A pipetting head travels sideways along a steel beam and can also be lowered. It must come down only at the two ends of its traverse, and must not move inward while it is down. Your part is the fixed guard on the beam's front face that enforces this.

Datum: the beam's top front edge, at mid-length. The beam is 50 mm high and may be tapped.

An 8 mm steel pin on the head points at the beam and ends 0.5 mm short of it. With the head up, the pin's underside is 40 mm above the datum; fully down, it is 37 mm below. The head's stops put the pin's centre at x = ±76.5 mm.

The head's slide passes 12 mm in front of the beam, and screw heads must clear it too. Expect 100 N from a hand, downward in mid-travel or sideways when low. The surface is wiped with 70% ethanol. Quantity: 300 a year.

A flat plate does the whole job. The pin rides above its top edge and drops past its ends.

The width is 2 x (76.5 − 4 − 0.3) = 144.4 mm. That leaves 0.3 mm beside the lowered pin: enough to let it down at the stop, and little enough to hold the head in place. The top edge stands 39 mm above the beam, 1 mm under the raised pin. The lower edge is 38 mm below the beam's top, so the pin still has the plate beside it at its lowest. Corners of 3 mm radius steer in a pin that starts slightly inboard.

At 3 mm thick, the plate overlaps the pin's end by 2.5 mm. With M4 cap heads it stands 7 mm off the beam, 5 mm clear of the slide.

It is laser-cut from 304 sheet: the pin rubs on bare edges, where a coating would wear through, and ethanol does no harm. Two screws 80 mm apart hold it. A 100 N push at one end puts 140 N on the nearer screw.

CAD program (build123d, mm):

```python
"""Gate. The slide's pin rides over it, so the head comes down only at the ends of its traverse.
The origin is on the back face, midway between the screws and 22 mm below the beam's top edge; y points up, z away from the beam."""

from build123d import *

TRAY_X = 76.5
CROSS_Z = 218
GATE_T, GATE_HOLES, GATE_PIN_Z, GATE_PLAY = 3, (-40, 40), 284, 0.3
CLEARANCE = {3: 3.4, 4: 4.5, 5: 5.5, 6: 6.6}
UP = [0, 0, 1]
HANGING = (Align.CENTER, Align.CENTER, Align.MAX)


def outline(*corners):
    """A polygon; a third number rounds that corner."""
    Polygon(*[corner[:2] for corner in corners], align=None)
    for u, v, radius in (corner for corner in corners if len(corner) == 3):
        fillet(vertices().sort_by_distance((u, v, 0))[0], radius)


def on(way, level, points):
    """Places on the face that looks along `way`; the points give the other two coordinates."""
    k = [abs(c) for c in way].index(1)
    return [Plane((*p[:k], level, *p[k:]), z_dir=way).location for p in points]


def drill(places, *steps):
    with Locations(*places):
        for d, depth in steps:
            Cylinder(d / 2, depth, align=HANGING, mode=Mode.SUBTRACT)


with BuildPart() as part:
    with BuildSketch():
        half, top = TRAY_X - 4 - GATE_PLAY, GATE_PIN_Z - 5 - CROSS_Z
        outline((-half, -16, 3), (half, -16, 3), (half, top, 3), (-half, top, 3))
    extrude(amount=GATE_T)
    drill(on(UP, GATE_T, [(x, 0) for x in GATE_HOLES]), (CLEARANCE[4], GATE_T))

result = part.part
```
